Four identical gears make up most of the reduction in a small toy gearbox, each stage 3 to 1.

- They run free on two fixed steel rods, 1.5 mm in diameter and 8 mm apart.
- Two share each rod, 6.05 mm from one to the next; the gears on the other rod are staggered by half of that, so each gear drives the next one on the other rod.
- The first is driven by an 8-tooth pinion of module 0.5, 20 degrees, tip radius 2.6 mm, profile shift +0.3.
- The last drives two 30-tooth gears with its wheel, 13.5 mm away on either side; they are shifted by +0.3 as well.
- At a motor stall the last meshes carry 11 N; a hard push on the toy can put up to 18 N on a tooth.
- Children add no grease. 240,000 a year.

A 3 to 1 stage that starts from an 8-tooth pinion needs 24 teeth, and (8 + 24) x 0.5 / 2 gives the 8 mm between the rods. Wheel and pinion are one piece, moulded in acetal, which runs dry on steel.

The gear is 6 mm long, which leaves 0.05 mm to its neighbour on the rod. The wheel takes 2 mm of that and the pinion the rest, so the next wheel meshes beside it. The bore is 1.6 mm for easy running.

Eight teeth are few, so the pinion is shifted by +0.3 to thicken its roots and the wheel by -0.3 to keep the centres. Tip radii of 2.6 and 6.4 mm keep the teeth in contact when play opens the centres. The wheel's tooth gaps end in one full arc, because up to 18 N on a 2 mm face would find a sharp root. The pinion's gaps end in one full arc too, of 0.29 mm radius, for its teeth carry the same force. With sharp corners, about 16 of the 18 N would bend a root 0.66 mm thick at a lever of 0.78 mm, and 6 x 16 x 0.78 / (2 x 0.66 x 0.66) gives 86 MPa, where acetal yields at about 65. The arc makes the root 0.85 mm thick at a lever of 0.73 mm, which brings the stress down to about 49 MPa. The pin gate sits in a 0.4 mm dimple on the wheel's back, so its scar cannot rub.

The part in CadQuery (millimetres):

```python
"""White gear."""

import math
import cadquery as cq

LEAD = 0.3  # lead-in chamfers
GATE_DIMPLE = (1.8, 0.4)  # sinks a pin gate's scar below a running face
MODULE, PRESSURE, BACKLASH = 0.5, 20, 0.05  # backlash: off each tooth
SHIFT = 0.3  # profile shift, plus on pinions and output gears, minus on the white wheels
PINION_Z = 8
WHEEL_Z = 24
DEDENDUM = 1.35
PINION_TIP = 2.6
WHEEL_TIP = 6.4
WHEEL_FACE = 2
WHITE_L = 6
GEAR_BORE = 1.6
WHITE_GATE = 3.9


def bore(d, mouth, floor, lead=LEAD):
    """A hole with a lead-in at its mouth."""
    way = math.copysign(1, floor - mouth)
    profile = [(0, mouth), (d / 2 + lead, mouth), (d / 2, mouth + way * lead), (d / 2, floor), (0, floor)]
    return cq.Workplane("XZ").polyline(profile).close().revolve(360, (0, 0), (0, 1))


def teeth(count, shift, tip):
    """Involute teeth, the first on +x; a round root joins two flanks in one arc."""
    pitch = MODULE * count / 2
    base, root = pitch * math.cos(math.radians(PRESSURE)), pitch - MODULE * (DEDENDUM - shift)
    start = max(base, root)
    thick = MODULE * (math.pi / 2 + 2 * shift * math.tan(math.radians(PRESSURE))) - BACKLASH

    def spot(tooth, r, flank):
        roll = [math.tan(a) - a for a in (math.radians(PRESSURE), math.acos(min(base / r, 1)))]
        angle = tooth * 2 * math.pi / count + flank * (thick / 2 / pitch + roll[0] - roll[1])
        return (r * math.cos(angle), r * math.sin(angle))

    middle = 0.6 * start + 0.4 * tip
    x, y = spot(0, root, 1)
    gap = math.pi / count - math.atan2(y, x)
    heel = root * math.cos(gap) / (1 - math.sin(gap))
    profile = cq.Workplane("XY").moveTo(*spot(0, heel, -1))
    for k in range(count):
        profile = (
            profile.lineTo(*spot(k, start, -1))
            .threePointArc(spot(k, middle, -1), spot(k, tip, -1))
            .lineTo(*spot(k, tip, 1))
            .threePointArc(spot(k, middle, 1), spot(k, start, 1))
            .lineTo(*spot(k, heel, 1))
            .threePointArc(spot(k + 0.5, root, 0), spot(k + 1, heel, -1))
        )
    return profile.close()


wheel = teeth(WHEEL_Z, -SHIFT, WHEEL_TIP).extrude(WHEEL_FACE)
pinion = teeth(PINION_Z, SHIFT, PINION_TIP).extrude(WHITE_L)
gate_dimple = (
    cq.Workplane("XY")
    .center(WHITE_GATE, 0)
    .circle(GATE_DIMPLE[0] / 2)
    .extrude(GATE_DIMPLE[1], taper=20)
)

result = wheel.union(pinion).cut(bore(GEAR_BORE, 0, WHITE_L)).cut(gate_dimple)
```
